- Keeps a small slide switch from being pushed down out of its toy brick when a child presses on the lever.
- Datum: the switch's middle pin in plan, the brick's base in height.
- Above: two thin metal strips under the switch, undersides at 7.85 mm.
- Switch pins: three, 0.6 × 0.4 mm, at −2.5, 0 and 2.5 mm, reaching down to 4.9 mm. They are live and must not be touched or bent.
- Below: studs of the next brick rise to 1.8 mm.
- Sides: ABS walls 4.8 mm apart at 2 mm height, drawing in to 4.7 mm at the strips. Lengthwise it is free from −6 to 12 mm.
- Push: take 50 N straight down.
- It goes in last, from below, and stays for good. 20,000 a year.

The push has to go from the strips into the side walls, since the studs below need their room. I make a small ABS frame, 10 × 4.7 mm, and cement it between the walls with solvent, which bonds ABS to ABS. It is 5.85 mm high: from 2 mm, just above the studs, up to the strips.

Its sides taper by 0.5°, as the walls do, so the gap stays near 0.05 mm all the way up and the cement can fill it. The two bonded sides give 2 × 10 × 5.85 = 117 mm², so 50 N is only 0.4 MPa.

A slot of 7.2 × 2.2 mm runs right through it. The three pins span 5.6 mm and hang inside with room all round. The rims left beside the slot are 1.25 mm thick. The piece is injection moulded, with the slot formed by the core.

CAD program (CadQuery, mm):

```python
"""Switch keeper. z = 0 is its underside, 2 mm above the brick's base; the switch's middle pin is at x = y = 0."""

import cadquery as cq

PLATE = 3.2  # height of one level; the switch's brick is four
GRIP_H = 2  # the straight part of an underside
ROOF = 1.2
DRAFT = 0.5
STRIP_T = 0.25
SWITCH_LEVELS = 4
SWITCH_H = 3.5
SWITCH_SEAT = SWITCH_LEVELS * PLATE - ROOF - SWITCH_H
KEEPER_L, KEEPER_W, KEEPER_SLOT_L, KEEPER_SLOT_W = 10, 4.7, 7.2, 2.2


def block(length, width, height, draft=DRAFT):
    return cq.Workplane("XY").rect(length, width).extrude(height, taper=draft)


height = SWITCH_SEAT - STRIP_T - GRIP_H
# under the strips, round the pins: it takes a finger's push on the lever
result = block(KEEPER_L, KEEPER_W, height).cut(block(KEEPER_SLOT_L, KEEPER_SLOT_W, height))
```
